A spraying drone carries 16 L of crop chemicals in a vented tank under its body. Datum: ground under the body's centre, x right, y rearward, z up, mm.

- It hangs by M5 screws at (±182.4, ±70.3, 325), axes 28° above horizontal, from 22 mm rails at x = ±213.3, z = 320.
- A battery tray bolts on top with M5 at (±140, −34) and (±140, 102), its underside at z = 344. The battery weighs 7.7 kg.
- Pump: M5 on 80 × 64, centred at (0, 104.5, 187), on a face tilted 26°. Flow meter: M5 at (−127.5, −82, 192.5). Radar: M5 at (±10, −186, 197).
- Filler: cap for a 94 neck, 82 bore, rim at (0, −255, 400), ahead of the nose. Outlet: cap for a 46 neck, 34 bore, rim at (0, −5, 131). Both caps have 6 mm pitch.
- Each M5 screw enters a bought polyethylene boss, spin-welded to the tank: 11 mm shank, 19 mm flange that stands 3 mm proud of the wall.
- It must drain to the outlet.
- Sun, knocks, chemicals. 200 a year.

A closed hollow body with two necks, 200 times a year, suits rotational moulding in HDPE, which resists the chemicals. Plain HDPE turns brittle in the sun, so the grade must be UV-stabilised. The wall is 2.5 mm, and the main outer edges are rounded by 12 mm so that powder covers them evenly.

The body is 400 mm wide at the waist and narrows toward the top, which leaves sloping shoulders for the hangers. The roof drops to z = 341 for the tray. A snout leans forward from the front and brings the filler ahead of the nose. Its underside slopes back, so it drains into the body.

The floor falls to the outlet from front and rear, and the lower sides slope at 45°. A flat of 180 × 90 mm remains round the outlet, and a smaller one at the snout's foot; both may hold a film of liquid.

The necks have two moulded thread turns, 3 mm high. Fifteen 11 mm holes take welded-in threaded bosses.

I estimate 16 L at z = 323 and about 19.6 L at the brim. Without a fill mark the drone could be loaded with 3.6 L too much, so a raised line at z = 323, 50 mm long, 2 mm wide and 1 mm high, runs along each side of the snout, below the filler. The HDPE stays uncoloured, so that the level shows through the wall. The drone must stand level while it is filled.

The model, in FreeCAD:

```python
"""Tank."""

import math
import FreeCAD as App
import Part
from FreeCAD import Vector

ARM_Z = 520                                   # height of the drone's arms over the ground
PLATE_T = 2
ROOT_HALF = 26
DECK_Z = ARM_Z - ROOT_HALF                      # upper face of the plate under the drone's body
BELLY_Z = DECK_Z - PLATE_T
TRACK = 660
SLEEVE_D = 32
SKID_Z = SLEEVE_D / 2
LEG_SPLAY, LEG_RAKE, LEG_TOP_Y = 21, 16, 70
LEG_WAY = Vector(math.cos(math.radians(LEG_RAKE)) * math.sin(math.radians(LEG_SPLAY)), math.sin(math.radians(LEG_RAKE)),
                 -math.cos(math.radians(LEG_RAKE)) * math.cos(math.radians(LEG_SPLAY)))
LEG_SPAN = (SKID_Z - BELLY_Z) / LEG_WAY.z     # along the leg, from the plate to the skid's axis
LEG_TOP = Vector(TRACK / 2 - LEG_SPAN * LEG_WAY.x, LEG_TOP_Y, BELLY_Z)
TEE_BRANCH = 44
RAIL_Z = 320
RAIL_END = LEG_TOP + LEG_WAY * ((RAIL_Z - BELLY_Z) / LEG_WAY.z)
BUTT = 0.5                                    # gap between a hanger and the fitting that joins rail and leg
TANK_WALL, TANK_EDGE, TANK_CREASE, NECK_ROOT = 2.5, 12, 3, 2
TANK_HALF, TANK_FLOOR_HALF, TANK_TOP_HALF = 200, 90, 168
TANK_FLOOR, TANK_WAIST, TANK_TOP = 155, (265, 292), 352
TANK_FRONT, TANK_BACK = -150, 155
TANK_DECK, TANK_STEP = 341, (-72, -58)        # the roof steps down to the battery's tray
TANK_PLAN = [(95, TANK_FRONT), (150, -125), (TANK_HALF, -76), (TANK_HALF, 85), (140, TANK_BACK)]
TANK_CHIN, TANK_KEEL, TANK_STERN = 176, (-50, 40), 212      # the floor falls to the sump from both ends
HUMP_HALF, HUMP_FRONT, HUMP_BACK, HUMP_FOOT, HUMP_TOP = 82, -186, -84, 175, 376
SNOUT_Y, SNOUT_Z, SNOUT_BEND = -320, (222, 335), 20         # the hump leans forward and carries the filler ahead of the nose
FILLER_D, FILLER_H, FILLER_BORE, FILLER_Y = 94, 24, 82, -255
SUMP_D, SUMP_H, SUMP_BORE, SUMP_Y = 46, 24, 34, -5
FILL_Z, MARK_L, MARK_W, MARK_H = 323, 50, 2, 1              # the level of 16 L, and the raised line that marks it
NECK_PITCH = 6
RIDGE_H = 3
RIDGE_ROOT = 3.6
RIDGE_CREST = 1.4
RIDGE_FROM = 15.5
INSERT_D = 11
HANGER_W = 16
HANGER_SCREW = 19
HANGER_Y = [side * (RAIL_END.y - TEE_BRANCH - BUTT - HANGER_W / 2) for side in (-1, 1)]
TRAY_SCREWS = [(x, y) for x in (-140, 140) for y in (-34, 102)]
PUMP_ALONG = 72
PUMP_INSERTS = [(x, y) for x in (-40, 40) for y in (-32, 32)]
RADAR_Z = 197
RADAR_SCREW = 10
METER_Y = -82
METER_ALONG = 32
METER_LUG = 21


def both_sides(half):
    """A whole outline from its right half."""
    return half + [(-x, y) for x, y in reversed(half)]


def inset(points, by):
    """A counter-clockwise outline with every side moved inward."""
    moved = []
    for a, b, c in zip(points[-1:] + points, points, points[1:] + points[:1]):
        u, v = (Vector(*b) - Vector(*a)).normalize(), (Vector(*c) - Vector(*b)).normalize()
        corner = Vector(*b) + Vector(-u.y - v.y, u.x + v.x, 0) * (by / (1 + u.dot(v)))
        moved.append((corner.x, corner.y))
    return moved


def shift(x, y, z):
    return App.Placement(Vector(x, y, z), App.Rotation())


def facing(origin, z_dir, x_dir):
    z, x = Vector(*z_dir), Vector(*x_dir)
    return App.Placement(Vector(*origin), App.Rotation(x, z.cross(x), z, "ZXY"))


SHOULDER = Vector(TANK_TOP - TANK_WAIST[1], 0, TANK_HALF - TANK_TOP_HALF).normalize()
RAIL_OFF = (Vector(RAIL_END.x, 0, RAIL_Z) - Vector(TANK_HALF, 0, TANK_WAIST[1])).dot(SHOULDER)      # rail's axis over the tank's shoulder
HANGERS = [facing((x * RAIL_END.x, y, RAIL_Z), (x * SHOULDER.x, 0, SHOULDER.z), (-x * SHOULDER.z, 0, SHOULDER.x)) for x in (-1, 1) for y in HANGER_Y]
STERN = Vector(0, TANK_BACK - TANK_KEEL[1], TANK_STERN - TANK_FLOOR).normalize()
PUMP_SEAT = facing(Vector(0, TANK_KEEL[1], TANK_FLOOR) + STERN * PUMP_ALONG, (0, STERN.z, -STERN.y), (-1, 0, 0))
FLANK = Vector(TANK_FLOOR_HALF - TANK_HALF, 0, TANK_WAIST[0] - TANK_FLOOR).normalize()
METER_SEAT = facing(Vector(-TANK_FLOOR_HALF, METER_Y, TANK_FLOOR) + FLANK * METER_ALONG, (-FLANK.z, 0, FLANK.x), (0, -1, 0))
UPSIDE_DOWN = App.Rotation(Vector(1, 0, 0), 180)
FILLER, OUTLET = shift(0, FILLER_Y, HUMP_TOP + FILLER_H), App.Placement(Vector(0, SUMP_Y, TANK_FLOOR - SUMP_H), UPSIDE_DOWN)
INSERTS = [*[hanger * shift(HANGER_SCREW, 0, -RAIL_OFF) for hanger in HANGERS],
           *[shift(x, y, TANK_DECK) for x, y in TRAY_SCREWS],
           *[PUMP_SEAT * shift(x, y, 0) for x, y in PUMP_INSERTS],
           METER_SEAT * shift(0, METER_LUG, 0),
           *[facing((x * RADAR_SCREW, HUMP_FRONT, RADAR_Z), (0, -1, 0), (1, 0, 0)) for x in (-1, 1)]]
TANK_SECTION = both_sides([(TANK_FLOOR_HALF, TANK_FLOOR), (TANK_HALF, TANK_WAIST[0]), (TANK_HALF, TANK_WAIST[1]), (TANK_TOP_HALF, TANK_TOP)])
TANK_SIDE = [(TANK_FRONT, TANK_CHIN), (TANK_KEEL[0], TANK_FLOOR), (TANK_KEEL[1], TANK_FLOOR), (TANK_BACK, TANK_STERN), (TANK_BACK, TANK_DECK),
             (TANK_STEP[1], TANK_DECK), (TANK_STEP[0], TANK_TOP), (TANK_FRONT, TANK_TOP)]
HUMP_SIDE = [(HUMP_FRONT, HUMP_FOOT), (HUMP_BACK, HUMP_FOOT), (HUMP_BACK, HUMP_TOP), (SNOUT_Y, HUMP_TOP), (SNOUT_Y, SNOUT_Z[1]), (HUMP_FRONT, SNOUT_Z[0])]


def line(a, b):
    return Part.LineSegment(a, b).toShape()


def arc(a, b, c):
    return Part.Arc(a, b, c).toShape()


def prism(points, way):
    return Part.Face(Part.makePolygon(points + points[:1])).extrude(way)


def rounded(points, radii):
    """A closed outline with an arc at every corner."""
    arcs = []
    for a, b, c, r in zip(points[-1:] + points, points, points[1:] + points[:1], radii):
        u, v = (a - b).normalize(), (c - b).normalize()
        half = u.getAngle(v) / 2
        reach = r / math.tan(half)
        arcs.append((b + u * reach, b + (u + v).normalize() * (r / math.sin(half) - r), b + v * reach))
    edges = []
    for this, following in zip(arcs, arcs[1:] + arcs[:1]):
        edges += [arc(*this), line(this[2], following[0])]
    return Part.Wire(edges)


def thread_turn(root, crest, z):
    """One right-handed turn of a moulded thread, from height z up."""
    foot = root - math.copysign(0.5, crest - root)
    corners = [Vector(foot, 0, z - RIDGE_ROOT / 2 - 0.2), Vector(crest, 0, z - RIDGE_CREST / 2),
               Vector(crest, 0, z + RIDGE_CREST / 2), Vector(foot, 0, z + RIDGE_ROOT / 2 + 0.2)]
    helix = Part.makeHelix(NECK_PITCH, 0.98 * NECK_PITCH, root)
    helix.translate(Vector(0, 0, z))
    return helix.makePipeShell([Part.makePolygon(corners + corners[:1])], True, True)


def neck(radius, high, root, corner):
    k = math.sqrt(0.5)
    axis_low, axis_high = Vector(0, 0, 0), Vector(0, 0, high)
    rim, foot = Vector(radius + root, 0, 0), Vector(radius, 0, root)
    side, top = Vector(radius, 0, high - corner), Vector(radius - corner, 0, high)
    edges = [line(axis_low, rim),
             arc(rim, Vector(radius + root - k * root, 0, root - k * root), foot),
             line(foot, side)]
    if corner:
        edges.append(arc(side, Vector(radius - corner + k * corner, 0, high - corner + k * corner), top))
    edges += [line(top, axis_high), line(axis_high, axis_low)]
    return Part.Face(Part.Wire(edges)).revolve(Vector(0, 0, 0), Vector(0, 0, 1), 360)


def tank_form(depth):
    """The closed tank as a solid, so far under its outer face."""
    section = prism([Vector(x, -TANK_HALF, z) for x, z in inset(TANK_SECTION, TANK_EDGE)], Vector(0, 2 * TANK_HALF, 0))
    plan = prism([Vector(x, y, 0) for x, y in inset(both_sides(TANK_PLAN), TANK_EDGE)], Vector(0, 0, HUMP_TOP))
    side = prism([Vector(-TANK_HALF, y, z) for y, z in inset(TANK_SIDE, TANK_EDGE)], Vector(2 * TANK_HALF, 0, 0))
    core = section.common(plan).common(side).removeSplitter().Solids[0]
    belly = core.makeOffsetShape(TANK_EDGE - depth, 0.0001, inter=True, join=0)

    half = HUMP_HALF - depth
    corners = [Vector(-half, y, z) for y, z in inset(HUMP_SIDE, depth)]
    radii = [TANK_EDGE + 1 - depth] * (len(corners) - 1) + [SNOUT_BEND + depth]
    hump = Part.Face(rounded(corners, radii)).extrude(Vector(2 * half, 0, 0))
    hump = hump.makeFillet(TANK_EDGE - depth, [e for e in hump.Edges if abs(e.CenterOfMass.x) > half / 2])

    form = belly.fuse(hump).removeSplitter()
    # the crease runs where the skins of belly and hump meet
    skins = [belly.Shells[0], hump.Shells[0]]
    crease = []
    for e in form.Edges:
        middle = Part.Vertex(e.valueAt((e.FirstParameter + e.LastParameter) / 2))
        if all(skin.distToShape(middle)[0] < 0.001 for skin in skins):
            crease.append(e)
    form = form.makeFillet(TANK_CREASE + depth, crease)

    filler = neck(FILLER_D / 2 - depth, FILLER_H, NECK_ROOT + depth, depth)
    form = form.fuse(filler.translated(Vector(0, FILLER_Y, HUMP_TOP - depth)))
    sump = neck(SUMP_D / 2 - depth, SUMP_H, NECK_ROOT + depth, depth)
    form = form.fuse(sump.transformed(App.Placement(Vector(0, SUMP_Y, TANK_FLOOR + depth), UPSIDE_DOWN).toMatrix()))
    for rim, d in ((FILLER, FILLER_D), (OUTLET, SUMP_D)) if depth == 0 else ():
        turn = thread_turn(d / 2, d / 2 + RIDGE_H, 0)
        form = form.fuse([turn.transformed((rim * shift(0, 0, z)).toMatrix()) for z in (-RIDGE_FROM, NECK_PITCH - RIDGE_FROM)])
    return form


def drill(place, d):
    """A cutter through the wall, centred on its place."""
    return Part.makeCylinder(d / 2, 4 * TANK_WALL, Vector(0, 0, -2 * TANK_WALL)).transformed(place.toMatrix())


tank = tank_form(0).cut(tank_form(TANK_WALL))
for rim, bore in ((FILLER, FILLER_BORE), (OUTLET, SUMP_BORE)):
    tank = tank.cut(drill(rim, bore))
tank = tank.cut([drill(place, INSERT_D) for place in INSERTS])
marks = [Part.makeBox(2 * MARK_H, MARK_L, MARK_W, Vector(x * HUMP_HALF - MARK_H, FILLER_Y - MARK_L / 2, FILL_Z - MARK_W / 2))
         for x in (-1, 1)]                    # half of it is sunk in the wall
tank = tank.fuse(marks)

result = tank
Part.show(result)
```
